- Sits on a small DC motor's shaft and drives the first wheel of a gear train.
- Datum: motor front face, z along the shaft.
- Shaft: 1.5 mm, plain and round, ends at z 3.7. The motor's boss takes up z 0 to 1.5.
- Wheel: 49 teeth of acetal, module 0.3, 20°, shift -0.4; axis 8.85 away, z 2.1 to 3.1. Backlash 0.06.
- A fixed hood surrounds the pinion: 4.2 across inside, ceiling at z 4.0.
- 14,200 rpm, both ways, with 2.8 mN m when the output jams.
- It must not slip or creep along the shaft.
- 200,000 a year, for indoor use.

The centres leave 2 x 8.85/0.3 - 49 = 10 teeth. With so few, the roots come close to the shaft: 0.5 mm of metal remains. A plastic ring that thin would relax and lose its grip on a plain shaft, so the pinion is brass, which also machines quickly.

- The blank is turned and drilled, the bore reamed to 1.48 mm, and the teeth hobbed on that bore so that they run true. The fit is 0.02 mm tight.
- A shift of +0.4 thickens the roots and nearly removes the undercut. The tips are topped to keep a land, which makes the pinion 3.7 mm across and leaves about 0.25 mm to the hood. The backlash comes off these teeth.
- It is 2 mm long and sits flush with the shaft's end, from z 1.7 to 3.7. It clears the motor's boss by 0.2 mm and covers the wheel's whole face.
- A 0.1 mm lead-in starts the press fit.

The part in OpenSCAD (millimetres):

```openscad
// Motor pinion. Its z 0 is the end toward the motor, 1.7 mm in front of the
// motor's front face; the wheel lies toward -x.

$fn = 96;
eps = 0.01;

MESH_1 = [0.3, 10, 49, 0.4, 0.06];  // motor to gear 1
PRESSURE_ANGLE = 20;
ROOT_ROUND = 0.4;  // height of the full round between two teeth, in modules
PINION_L = 2;
PINION_BORE = 1.48;
PINION_LEAD_IN = 0.1;

FLANK_STEPS = 16;
TIP_STEPS = 4;
ROOT_STEPS = 24;

// The lead-in of a bore that starts at z 0 and runs up.
module mouth(d, size) {
    translate([0, 0, -eps])
        cylinder(h = size + eps, r1 = d / 2 + size + eps, r2 = d / 2);
}

function polar(r, angle) = r * [cos(angle), sin(angle)];

function degrees(radians) = radians * 180 / PI;

// Pinions that are shifted outward are topped, to keep a land on the tooth.
function tip_radius(m, teeth, shift) =
    m * (teeth / 2 + 1 + shift - 0.4 * max(shift, 0));

// Half the angle that a tooth spans at radius r.
function half_angle(r, base, teeth, shift, thin) =
    let (alpha = PRESSURE_ANGLE, roll = acos(min(base / r, 1)))
    (90 + degrees(2 * shift * tan(alpha) - thin)) / teeth
        + degrees(tan(alpha) - tan(roll)) - alpha + roll;

// Involute teeth with round roots; the first tooth points along the angle first.
module teeth_sketch(m, teeth, shift, thin, first) {
    base = m * teeth / 2 * cos(PRESSURE_ANGLE);
    root = m * (teeth / 2 - 1.25 + shift);
    tip = tip_radius(m, teeth, shift);
    foot = root + ROOT_ROUND * m;
    start = max(base, foot);
    pitch = 360 / teeth;

    // Each flank as [radius, half angle], from the foot to the tip
    radii = concat(
        start > foot ? [foot] : [],
        [for (k = [0 : FLANK_STEPS]) start + (tip - start) * pow(k / FLANK_STEPS, 1.5)]
    );
    flank = [for (r = radii) [r, half_angle(r, base, teeth, shift, thin)]];
    last = len(flank) - 1;
    tip_half = flank[last][1];

    // The round between two teeth, through both feet and the root
    gap = pitch / 2 - flank[0][1];
    width = foot * sin(gap);
    height = foot * cos(gap) - root;
    round_r = (width * width + height * height) / (2 * height);
    sweep = atan2(width, round_r - height);

    polygon([
        for (k = [0 : teeth - 1])
            let (a = first + k * pitch, g = a + pitch / 2)
            each concat(
                [for (p = flank) polar(p[0], a - p[1])],
                [for (i = [1 : TIP_STEPS - 1])
                    polar(tip, a + tip_half * (2 * i / TIP_STEPS - 1))],
                [for (i = [last : -1 : 0]) polar(flank[i][0], a + flank[i][1])],
                [for (i = [1 : ROOT_STEPS - 1])
                    polar(root + round_r, g)
                        + polar(round_r, g + 180 + sweep * (1 - 2 * i / ROOT_STEPS))]
            )
    ]);
}

// A tooth points toward the wheel. The backlash comes off the pinion, so that
// the weaker acetal teeth of the wheel lose nothing.
module pinion(mesh, toward) {
    m = mesh[0];
    teeth = mesh[1];
    shift = mesh[3];
    backlash = mesh[4];
    teeth_sketch(m, teeth, shift, backlash / m, toward);
}

difference() {
    linear_extrude(height = PINION_L)
        pinion(MESH_1, 180);
    translate([0, 0, -eps])
        cylinder(h = PINION_L + 2 * eps, r = PINION_BORE / 2);
    mouth(PINION_BORE, PINION_LEAD_IN);
}
```
